At the inboard end of each aileron, a rib closes the wing and holds the aileron's end pin. It sits inside carbon-lined skins, with its outboard face 514.5 mm from the aircraft's centre line; the chord there is 219 mm and the wing about 28 mm deep. From the root's leading edge and chord line, a 12 mm spar tube passes at 97 and 7 mm, and the hinge axis lies at 171 and 10.8 mm. The pin is 3 x 16 mm and is glued into the rib; the aileron starts 2.5 mm outboard of the rib and turns 22 degrees up and 28 down. Thin servo and sensor leads run through between 111 and 143 mm. The pin sees about 20 N, and 300 ribs are needed a year.

The pin decides this rib. It needs enough length in the rib to stand square, while the rest only has to keep the wing's shape. A solid plate thick enough for the pin would be needlessly heavy, so I sinter the rib in PA12 with thickness only where it works.

It is 6 mm wide overall. Of the 16 mm pin, 6 mm is held in the rib, 2.5 mm crosses the gap and 7.5 mm is left for the aileron. The mean pressure is 20 / (3 × 6) = 1.1 MPa, but the load acts outside the rib. Taken at the middle of the aileron's 7.5 mm, it lies 3 + 2.5 + 3.75 = 9.25 mm from the middle of the rib's bore, and this moment adds 6 × 20 × 9.25 / (3 × 6²) = 10.3 MPa at the bore's ends. The peak is thus 11.4 MPa, about a quarter of the 45 MPa or so that sintered PA12 bears.

Between the bosses, an 11 mm one for the pin and a 16 mm one for the spar, the web is just 1.4 mm. A rim 1.3 mm thick keeps the full 6 mm of width, which gives the skins a proper bonding face.

Two slots pierce the web: one ahead of the spar saves mass, the other passes the leads. It is printed flat, with its bores upright, so they come out round.

The part in FreeCAD (millimetres):

```python
"""Inner hinge rib, lying flat: x runs aft from the root's leading edge, y up from its chord line, z along the span from the left rib's inboard face."""

import FreeCAD as App
import Part
from FreeCAD import Vector

BOND = 0.17  # epoxy line between a skin and what it is bonded to
HALF_SPAN, ROOT_X = 1150, 95
WING_ROOT, WING_TIP = (0, 255, 0.135), (37, 165, 0.118)  # leading edge, chord, thickness
CAMBER, CREST = 0.04, 0.4
WING_WALL = 1.0
SPAR_AT = (97, 7)
SPAR_D = 12
AILERON_FROM = 514.5
AILERON_TO = 963.5
HINGE_YS, KNUCKLE, HINGE_PIN = (171, 165), 4, (3, 16)
HINGE_RIB, HINGE_RIB_WEB, HINGE_RIB_RIM, HINGE_BOSS = 6, 1.4, 1.3, 11
SIDES = (1, -1)
X, Z = Vector(1, 0, 0), Vector(0, 0, 1)


def steps(first, last, count):
    return [first + (last - first) * k / count for k in range(count + 1)]


def curve(points):
    spline = Part.BSplineCurve()
    spline.interpolate(Points=points, Parameters=[float(k) for k in range(len(points))])
    return spline.toShape()


def foil(u, side, chord, thick, camber=0.0, edge=1.2, wall=0.0):
    """A point (along, up) of a four-digit section, u from 0 at the nose to 1 at the trailing edge, wall inside the skin."""
    def skin(u):
        f = u * u
        half = 5 * thick * (0.2969 * u - 0.126 * f - 0.3516 * f ** 2 + 0.2843 * f ** 3 - 0.1036 * f ** 4)
        mean = camber * (1 - ((f - CREST) / (CREST if f < CREST else 1 - CREST)) ** 2)
        return Vector(chord * f, chord * (mean + side * half) + side * edge / 2 * f, 0)
    heading = (skin(u + 1e-4) - skin(u - 1e-4)).normalize()
    point = skin(u) + Vector(heading.y, -heading.x, 0) * (side * wall)
    return point.x, point.y


def wing_point(x, u, side, wall=0.0):
    root, tip = (Vector(0, nose, 0) + Vector(0, *foil(u, side, chord, thick, CAMBER, wall=wall))
                 for nose, chord, thick in (WING_ROOT, WING_TIP))
    return root + (tip - root) * ((x - ROOT_X) / (HALF_SPAN - ROOT_X)) + X * x


def wing_run(x, side, wall=0.0, end=1.0):
    return [wing_point(x, u, side, wall) for u in steps(0.0, end, 20)]


def wing_u(beyond):
    """Where along the section the test beyond(u) starts to hold."""
    low, high = 0.3, 1.0
    for _ in range(24):
        mid = (low + high) / 2
        low, high = (low, mid) if beyond(mid) else (mid, high)
    return low


def wing_height(x, y, side):
    low, high = 0.0, 1.0
    for _ in range(24):
        mid = (low + high) / 2
        low, high = (mid, high) if wing_point(x, mid, side).y < y else (low, mid)
    return wing_point(x, low, side).z


def wing_section(x, wall, least=2.5):
    """The section inside the skins, laid flat; it ends where its depth is the least."""
    end = wing_u(lambda u: wing_point(x, u, 1, wall).z - wing_point(x, u, -1, wall).z < least)
    run = wing_run(x, 1, wall, end)[::-1] + wing_run(x, -1, wall, end)[1:]
    flat = [Vector(p.y, p.z, 0) for p in run]
    return Part.Face(Part.Wire([curve(flat), Part.makeLine(flat[-1], flat[0])]))


WING_LINING = WING_WALL + BOND


def rib_windows(x):
    """y, z, length and height of the lightening holes; the second is the cables' way."""
    nose, windows = wing_point(x, 0, 1).y, []
    for first, last in ((nose + 13, 59), (111, 143)):
        top, bottom = (side * min(side * wing_height(x, y, side) for y in (first + 4, last - 4)) for side in SIDES)
        windows.append(((first + last) / 2, (top + bottom) / 2, last - first, min(top - bottom - 8, last - first - 1)))
    return windows


def hinge_point(x):
    """A point of the hinge's axis, just under the upper skin."""
    a, b = (Vector(x, y, wing_height(x, y, 1) - KNUCKLE - 0.3) for x, y in zip((AILERON_FROM, AILERON_TO), HINGE_YS))
    return a + (b - a).normalize() * (x - AILERON_FROM)


def slot(y, z, length, height):
    r = height / 2
    a = length / 2 - r
    outline = Part.Wire([
        Part.LineSegment(Vector(-a, -r, 0), Vector(a, -r, 0)).toShape(),
        Part.Arc(Vector(a, -r, 0), Vector(a + r, 0, 0), Vector(a, r, 0)).toShape(),
        Part.LineSegment(Vector(a, r, 0), Vector(-a, r, 0)).toShape(),
        Part.Arc(Vector(-a, r, 0), Vector(-a - r, 0, 0), Vector(-a, -r, 0)).toShape(),
    ])
    return Part.Face(outline).extrude(Z * HINGE_RIB).translated(Vector(y, z, 0))


x = AILERON_FROM - HINGE_RIB
hinge = hinge_point(x + HINGE_RIB / 2)
holes = ((SPAR_AT, SPAR_D, SPAR_D + 4), ((hinge.y, hinge.z), HINGE_PIN[0], HINGE_BOSS))

frame = wing_section(x + HINGE_RIB, WING_LINING).extrude(Z * HINGE_RIB)

depth = (HINGE_RIB - HINGE_RIB_WEB) / 2
pocket = wing_section(x + HINGE_RIB, WING_LINING + HINGE_RIB_RIM, 3).extrude(Z * depth)
for yz, _, boss in holes:
    pocket = pocket.cut(Part.makeCylinder(boss / 2, depth, Vector(*yz, 0)))
for z in (0, HINGE_RIB - depth):
    frame = frame.cut(pocket.translated(Vector(0, 0, z)))

for window in rib_windows(x):
    frame = frame.cut(slot(*window))
for yz, d, _ in holes:
    frame = frame.cut(Part.makeCylinder(d / 2 + 0.1, HINGE_RIB, Vector(*yz, 0)))

result = frame
Part.show(result)
```
